This shaft carries a steering servo's horn outdoors, in the wet. Loads: 2.94 N·m at stall, and 98 N sideways at 58.6 mm. Heights are from the servo's base.

Bearings: bore 8 from 30.9 to 34.9 mm, bore 10 from 49 to 52; the upper one goes on over the horn end. Gear: a hardened wheel from 40.2 to 45.2, pushed on from below, bored Ø11.00 in its upper 3 mm, with a Ø9.5 hole and flats 8.3 apart below. Seal: a 10 × 1 O-ring in a Ø11.65 groove, 52.9 to 54.25. Horn: 17 V teeth, 90°, 0.65 deep, Ø9.2, from 55 mm up, with an M3 screw 6 deep. Sensor: a plastic key, 5.8 long, 3.7 over its ribs and 3 high, pressed in from below at 31. A Ø22 wheel passes 16.8 mm away, between 45.6 and 48.6. 10,000 a year.

Brass C360 suits a shaft whose end stays wet: it doesn't rust, and it turns and broaches easily. It is strong enough, since stall torque makes 31 MPa at the weakest section, the spline root of Ø7.9 round the M3 hole.

The diameters step down both ways from the gear's seat. The seat is Ø11.04, held to h6, for a press fit that carries the torque alone; it clears the passing wheel by 0.28 mm. Below it a Ø9.4 neck with flats 8.2 apart keys the gear, and its end rests on the lower bearing. The upper shoulder, at 48.8 mm, leaves 0.2 mm of end play.

Both journals are 0.01 mm under the bearings' bores, for a push fit. The O-ring's track is Ø9.9, so the upper bearing passes it without scratching it, and a slight taper at its top eases the ring on. A slot of 6 × 3.6, 3.4 deep, squeezes the key's ribs by 0.1 mm and takes out the lash.

CAD program (build123d, mm):

```python
"""Output shaft. The origin is on its axis, level with the bottom of the case."""

import math
from build123d import *

HEIGHT = 55
LEAD_IN = 0.3
PRESS = 0.04
BORE_BREAK = 0.2
OUTPUT_Z = 40.2
SEAT_4 = 11
NECK_D = 9.4
NECK_FLATS = 8.2
FLATS_L = 2
SPLINE_TOP, SPLINE_D, SPLINE_TEETH, SPLINE_CHAMFER = 60.6, 9.2, 17, 0.5  # for a giant-servo horn with 17 V teeth
FLUTE_ANGLE, FLUTE_DEPTH, FLUTE_ROOT = 90, 0.65, 0.2
COLLAR_D = 9.9  # the O-ring's track, which the bearing passes without touching
COLLAR_LEAD = (0.15, 0.5)  # eases the shaft through the O-ring
HORN_SCREW_D, HORN_TAP_DRILL, HORN_SINK_D = 3, 2.5, 3.4  # M3 horn screw
HORN_THREAD_L, HORN_DRILL_L = 6, 8
UPPER_BEARING, UPPER_BEARING_Z = (10, 15, 3), 49  # 61700: bore, outside, width
LOWER_BEARING, LOWER_BEARING_Z = (8, 14, 4), 30.9  # MR148
JOURNAL_PLAY = 0.01
END_PLAY = 0.2
SHAFT_Z = LOWER_BEARING_Z + 0.1
COUPLER_L = 6
COUPLER_W = 3.6
COUPLER_SLOT_DEPTH = 3.4
DOWN = (Align.CENTER, Align.CENTER, Align.MAX)


def spline_outline():
    """The corners of the serration: straight flanks between a narrow root and the land of each tooth."""
    root, slope = SPLINE_D / 2 - FLUTE_DEPTH, math.radians(FLUTE_ANGLE / 2)
    foot, way = Vector(root, FLUTE_ROOT / 2), Vector(math.cos(slope), math.sin(slope))
    run = math.sqrt(foot.dot(way) ** 2 + (SPLINE_D / 2) ** 2 - foot.length**2) - foot.dot(way)
    tip = foot + way * run
    flute = [Vector(tip.X, -tip.Y), Vector(foot.X, -foot.Y), foot, tip]
    return [tuple(corner.rotate(Axis.Z, (k + 0.5) * 360 / SPLINE_TEETH))[:2] for k in range(SPLINE_TEETH) for corner in flute]


def shaft_profile():
    """Diameter and height at each corner of the output shaft, from its lower end to the spline's chamfer."""
    lower, upper, seat = LOWER_BEARING[0] - JOURNAL_PLAY, UPPER_BEARING[0] - JOURNAL_PLAY, SEAT_4 + PRESS
    foot, shoulder, track = LOWER_BEARING_Z + LOWER_BEARING[2], UPPER_BEARING_Z - END_PLAY, UPPER_BEARING_Z + UPPER_BEARING[2]
    return [(lower - 2 * LEAD_IN, SHAFT_Z), (lower, SHAFT_Z + LEAD_IN), (lower, foot), (NECK_D, foot), (NECK_D, OUTPUT_Z + FLATS_L), (seat - 2 * LEAD_IN, OUTPUT_Z + FLATS_L),
            (seat, OUTPUT_Z + FLATS_L + LEAD_IN), (seat, shoulder), (upper, shoulder), (upper, track), (COLLAR_D, track + LEAD_IN), (COLLAR_D, HEIGHT - COLLAR_LEAD[1]), (COLLAR_D - 2 * COLLAR_LEAD[0], HEIGHT),
            (SPLINE_D, HEIGHT), (SPLINE_D, SPLINE_TOP - SPLINE_CHAMFER), (SPLINE_D - 2 * SPLINE_CHAMFER, SPLINE_TOP)]


with BuildPart() as shaft:
    with BuildSketch(Plane.XZ):
        Polygon((0, SHAFT_Z), *[(d / 2, z) for d, z in shaft_profile()], (0, SPLINE_TOP), align=None)
    revolve(axis=Axis.Z)
    with BuildSketch(Plane.XY.offset(HEIGHT)):
        corner = spline_outline()
        for k in range(0, len(corner), 4):
            Polygon(*corner[k:k + 4][::-1], *[(1.1 * x, 1.1 * y) for x, y in (corner[k], corner[k + 3])], align=None)
    extrude(amount=SPLINE_TOP - HEIGHT, mode=Mode.SUBTRACT)
    with Locations((0, 0, OUTPUT_Z + FLATS_L)):
        with GridLocations(0, NECK_FLATS + NECK_D, 1, 2):
            Box(NECK_D, NECK_D, OUTPUT_Z + FLATS_L - SHAFT_Z, align=DOWN, mode=Mode.SUBTRACT)
    with BuildSketch(Plane.XY.offset(SHAFT_Z)):
        SlotOverall(COUPLER_L, COUPLER_W)
    extrude(amount=COUPLER_SLOT_DEPTH, mode=Mode.SUBTRACT)
    chamfer(shaft.faces().sort_by(Axis.Z)[0].inner_wires()[0].edges(), BORE_BREAK)
    with Locations((0, 0, SPLINE_TOP)):
        CounterSinkHole(HORN_SCREW_D / 2, HORN_SINK_D / 2, HORN_THREAD_L, 90)
        Hole(HORN_TAP_DRILL / 2, HORN_DRILL_L)

result = shaft.part
```
